I need the connecting rod between a crank and a sliding leg. The pins at its two ends are 1040 mm apart.

Each end takes a standard M12 rod end with a male thread. From the centre of its eye, the thread begins at 21 mm and ends at 54 mm, and a 6 mm thin nut locks it. We set the legs at assembly by screwing the rod ends in or out, so leave a few millimetres for that both ways. Both threads are right-handed.

The rod pushes and pulls with up to 1.1 kN and swings by less than 5 degrees. It hangs in damp greenhouse air, and it moves with the leg, so keep it light. Two per machine, 40 a year.

Push, not pull, decides a rod this slender. Tube of 18 mm outside with a 4 mm wall buckles at π² x 210000 x 4660 / 1040² = 8.9 kN, eight times the load. It weighs about 1.3 kg, where solid bar would weigh 1.9 kg.

The 10 mm bore is close to the core of an M12 thread, so the ends are tapped directly, with no inserts to weld in. That leaves 3 mm of wall round the thread.

At 972 mm long, each end stops 34 mm short of its eye. The rod end then has 20 mm of thread engaged, and can go in 7 mm further before its nut runs out of thread. The tapping is 30 mm deep to allow for it. The rod is S235, sawn, tapped and zinc plated.

The model, in build123d:

```python
"""Long rod."""

from build123d import *

PX = (1, 0, 0)
PY = (0, 1, 0)
PZ = (0, 0, 1)
ROD_D = 18
ROD_WALL = 4
ROD_TAP = 30
LONG_ROD = 972
BASE = (Align.CENTER, Align.CENTER, Align.MIN)
CUT = Mode.SUBTRACT
BOTH = (-1, 1)  # the rod's two ends


def at(x, y, z, up=PZ, right=None):
    """A place, with the piece's z along up and its x along right."""
    return Location(Plane((x, y, z), x_dir=right or (PY if up[0] else PX), z_dir=up))


def boss(d, length, along, *spots, mode=Mode.ADD):
    with Locations(*[at(*spot, along) for spot in spots]):
        Cylinder(d / 2, length, align=BASE, mode=mode)


def holes(d, depth, along, *spots):
    boss(d, depth, along, *spots, mode=CUT)


length = LONG_ROD

with BuildPart() as p:
    boss(ROD_D, length, PZ, (0, 0, -length / 2))
    holes(ROD_D - 2 * ROD_WALL, length, PZ, (0, 0, -length / 2))
    for s in BOTH:
        holes(12, ROD_TAP, (0, 0, -s), (0, 0, s * length / 2))

result = p.part
```
